On a leg support, cords are anchored at plates that stand off both sides of a 35 mm round aluminium arm, and this part, 600 a year, bridges the space between the arm and one plate. Measured from the arm's axis, the plate's inner face lies 75.5 mm out; the plate is aluminium, 15 mm thick, and its upper end is a half circle of 16 mm radius centred on this part's axis. The cords pull along the arm with up to 150 N, 83 mm from the arm's axis and 21 mm below this part's, and the joint must be permanent, free of play and smooth to wipe.

Arm and plate are both aluminium, and the joint is permanent, so I use 6061 bar welded at both ends.

Its diameter follows the plate: 32 mm matches the rounded end, so the two outlines run flush and no ledge catches a cloth. Strength would allow far less. At the arm's surface 150 N acts with 65 mm of lever, 9.8 N m, which bends a 32 mm bar to 3 MPa. That leaves plenty in hand for metal softened by the weld.

One end is sawn square at 75.5 mm and meets the plate's face. Round the plate's upper half the flush edges leave no corner for a fillet, and a bead laid over them would stand proud. So this end has a chamfer of 3 mm at 45 degrees all round, which the weld fills and which is then dressed flush. That ring of weld takes the cords' twist, 150 N at 21 mm or 3.2 N m, at about 1 MPa. The other end starts 9 mm from the arm's axis and is hollowed to the arm's 17.5 mm radius. It fits the tube over nearly its full width and sits square to it; only the outermost millimetre at each edge stands clear. It can still slide along the arm and turn round it, so a jig holds it for welding. The bar is symmetrical, so the same piece serves either side of the arm.

The model, in build123d:

```python
"""Anchor bar. One is welded to each side of the arm."""

from build123d import *

BAR_D = 40
ANCHOR_D = 32
CORD_Y = 83
CORD_STOP_T = 15
WELD_EDGE = 3  # chamfer at the plate's end; the weld fills it and is dressed flush


def length_of(section, axis, start, end):
    return {"section": section, "axis": axis, "from": start, "to": end}


def saw(bar):
    """Adds a length of stock."""
    s, plane = bar["section"], {"X": Plane.YZ, "Y": Plane.ZX, "Z": Plane.XY}[bar["axis"]]
    with BuildSketch(plane.offset(bar["from"])) as section:
        if s["type"] == "box":
            RectangleRounded(s["w"], s["h"], s["r"])
            RectangleRounded(s["w"] - 2 * s["wall"], s["h"] - 2 * s["wall"], s["r"] - s["wall"], mode=Mode.SUBTRACT)
        elif s["type"] == "rect":
            Rectangle(s["w"], s["h"])
        elif s["type"] == "hex":
            RegularPolygon(s["af"] / 2, 6, major_radius=False)
        else:
            Circle(s["d"] / 2)
            if "wall" in s:
                Circle(s["d"] / 2 - s["wall"], mode=Mode.SUBTRACT)
    extrude(section.sketch, bar["to"] - bar["from"], dir=plane.z_dir)


def cope(x, d=BAR_D):
    """Hollows the bar's end for the tube of diameter d that crosses it at x."""
    with Locations((x, 0, 0)):
        Cylinder(d / 2, 100, mode=Mode.SUBTRACT)


GUIDE_TUBE = dict(type="tube", d=35, wall=5)
ANCHOR_BAR = length_of(dict(type="round", d=ANCHOR_D), "X", 9, CORD_Y - CORD_STOP_T / 2)

with BuildPart() as bar:
    saw(ANCHOR_BAR)
    chamfer(bar.edges().group_by(Axis.X)[-1], WELD_EDGE)
    cope(0, GUIDE_TUBE["d"])

result = bar.part
```
